This part holds the throwing motor on the side of a 48 mm barrel. Datum: the point on the barrel's axis below the throwing wheel's centre; x runs outward along the wheel's shaft.

- **Barrel:** 3 mm wall, M3 threads at axis height, 15 mm ahead and behind.
- **Wheel:** axis 43.5 mm up; its metal hub ends at x = 15.
- **Motor:** face at x = 19, boss 13 mm across and 3 mm high, two M3 holes 25 mm apart fore and aft.
- **Motor cover:** 45 mm across, from x = 19 outward; held by one 2.2 mm screw for plastics from behind, level with the wheel's axis, at x = 34.2.
- **Wheel guard:** half round, 33.5 mm radius, mouth at x = 27; screw posts 30.1 mm from the wheel's axis at 8°, 90° and 172°.
- **Handle:** M4 stud from below, at x = 30.
- **Behind:** a 60 mm collar ends 25.5 mm from the datum.

The ball pushes the wheel upward with 23 N. The motor gets warm. 3,000 a year.

One moulding joins barrel, motor, guard and handle, so the wheel's position depends on a single piece. Glass-filled nylon stays stiff beside a warm motor.

The inner side is a saddle that fits the barrel. Two M3 x 12 screws pass through solid 10 mm posts and reach 2.8 mm into the barrel's 3 mm wall. The ball's 23 N acts 20 mm from the saddle's lower edge, and the screws hold 13 mm from it. Each carries 23 x 20 / 13 / 2 = 18 N.

Above the saddle, a cup takes the motor's cover with 0.3 mm of play at its floor. Its 3 mm floor, from x = 16 to 19, bears the motor's face and matches its boss, leaving 1 mm to the wheel's hub. A 3 mm flange closes the guard's mouth and takes its three screws.

The lower part is hollow with 2.5 mm walls. Its 4 mm floor takes the handle's stud, with a nut inside. The body is 50 mm long and clears the collar by 0.5 mm.

The model, in CadQuery:

```python
"""Motor mount. A saddle on the barrel's side, with a cup for the motor and a flange for the guard.

Here z is the brief's x, y points up and the balls fly toward -x; the brief's datum lies at (-57, 0, 0).
"""

import math
import cadquery as cq

WALL = 2.5
DRAFT = 1.0
FINE_DRAFT = 0.6  # bores, bosses and ribs
BALL_D = 40
TUBE_D = 48
THROW_D = 50
SQUEEZE = 1.5
THROW_S, THROW_UP = 57, BALL_D / 2 + THROW_D / 2 - SQUEEZE
MOUNT_SCREWS = (THROW_S - 15, THROW_S + 15)
MOUNT_D, MOUNT_X, MOTOR_FACE_X, MOUNT_LOW = 50, (16, 38), 19, -13
MOTOR_HOLES = 25
CAN_D = 45
GUARD_R, GUARD_X, GUARD_SCREW_R, GUARD_SCREWS = 33.5, (-14, 27), 30.1, (8, 90, 172)
HANDLE_X = 30
HANDLE_FLOOR = 4


def polar(r, degrees, centre=(0, 0)):
    return centre[0] + r * math.cos(math.radians(degrees)), centre[1] + r * math.sin(math.radians(degrees))


def cone(d, z0, z1, at=(0, 0), draft=FINE_DRAFT):
    """A round of diameter d at z0 that narrows by draft toward z1."""
    way = cq.Vector(0, 0, math.copysign(1, z1 - z0))
    return cq.Workplane(
        obj=cq.Solid.makeCone(d / 2, d / 2 - lean(z1 - z0, draft), abs(z1 - z0), cq.Vector(*at, z0), way)
    )


def holes(d, z0, z1, places):
    return cq.Workplane("XY", origin=(0, 0, z0)).pushPoints(places).circle(d / 2).extrude(z1 - z0)


def lean(height, draft=FINE_DRAFT):
    """How far a drafted wall leans over that height."""
    return abs(height) * math.tan(math.radians(draft))


THROW_AT = (-THROW_S, THROW_UP)
GUARD_BOSSES = [polar(GUARD_SCREW_R, angle, THROW_AT) for angle in GUARD_SCREWS]
GUARD_LOW = THROW_UP - 1
MOUNT_SEAT_X, CAN_SCREW_X = 33.2, 34.2
MOTOR_SCREWS = [polar(MOTOR_HOLES / 2, angle, THROW_AT) for angle in (0, 180)]


def hood(r, z0, z1):
    """The half round over the wheel."""
    return (
        cq.Workplane("XY", origin=(0, 0, z0))
        .moveTo(-THROW_S - r, GUARD_LOW)
        .lineTo(-THROW_S + r, GUARD_LOW)
        .lineTo(-THROW_S + r, THROW_UP)
        .threePointArc((-THROW_S, THROW_UP + r), (-THROW_S - r, THROW_UP))
        .close()
        .extrude(z1 - z0)
    )


(inner, outer), r, split = MOUNT_X, MOUNT_D / 2, GUARD_X[1]
left, right, corner = -THROW_S - r, -THROW_S + r, 3
screws = [(-s, 0) for s in MOUNT_SCREWS]


def side(height):
    """The saddle's outline, raised from the split and narrowing upward."""
    return (
        cq.Workplane("XY", origin=(0, 0, split))
        .moveTo(left + corner, MOUNT_LOW)
        .lineTo(right - corner, MOUNT_LOW)
        .tangentArcPoint((right, MOUNT_LOW + corner), relative=False)
        .lineTo(right, THROW_UP)
        .threePointArc((-THROW_S, THROW_UP + r), (left, THROW_UP))
        .lineTo(left, MOUNT_LOW + corner)
        .tangentArcPoint((left + corner, MOUNT_LOW), relative=False)
        .close()
        .extrude(height, taper=FINE_DRAFT)
    )


# The saddle's block narrows both ways from the split
upper = side(outer - split).faces(">Z").edges().fillet(1)
lower = side(split - inner).mirror("XY", (0, 0, split))
mount = upper.union(lower).union(hood(GUARD_R, split, split + 3))

# The room under the motor's cup
room_low, room_high = MOUNT_LOW + HANDLE_FLOOR, THROW_UP - 13
room = (
    cq.Workplane("XY", origin=(-THROW_S, (room_low + room_high) / 2, inner))
    .placeSketch(cq.Sketch().rect(2 * (r - WALL), room_high - room_low).vertices().fillet(1))
    .extrude(outer - WALL - inner, taper=FINE_DRAFT)
)
mount = mount.cut(room.cut(cone(MOUNT_D, outer, inner, THROW_AT)))
for at in screws:
    mount = mount.union(cone(10, outer - 1, inner, at))

# The motor's cup and the barrel
mount = mount.cut(cone(CAN_D + 0.3 + 2 * lean(outer - MOTOR_FACE_X), outer, MOTOR_FACE_X, THROW_AT))
mount = mount.cut(cq.Workplane("YZ").circle(TUBE_D / 2).extrude(-100))

# Screw holes and the motor's collar
mount = mount.cut(holes(3.4, inner, outer, screws + MOTOR_SCREWS))
for at in screws:
    mount = mount.cut(cone(6.4, outer, MOUNT_SEAT_X, at, DRAFT))
mount = mount.cut(holes(13.1, inner, MOTOR_FACE_X, [THROW_AT]))
mount = mount.cut(holes(2.4, split, split + 3, GUARD_BOSSES))

# Holes drilled in a jig: the handle's screw and the can's screw
handle_hole = (
    cq.Workplane("XZ", origin=(-THROW_S, MOUNT_LOW, HANDLE_X))
    .circle(4.2 / 2)
    .extrude(HANDLE_FLOOR + 3, both=True)
)
can_hole = (
    cq.Workplane("YZ", origin=(MOUNT_D / 2 - THROW_S, THROW_UP, CAN_SCREW_X))
    .circle(1.7 / 2)
    .extrude(4, both=True)
)
mount = mount.cut(handle_hole).cut(can_hole)

result = mount
```
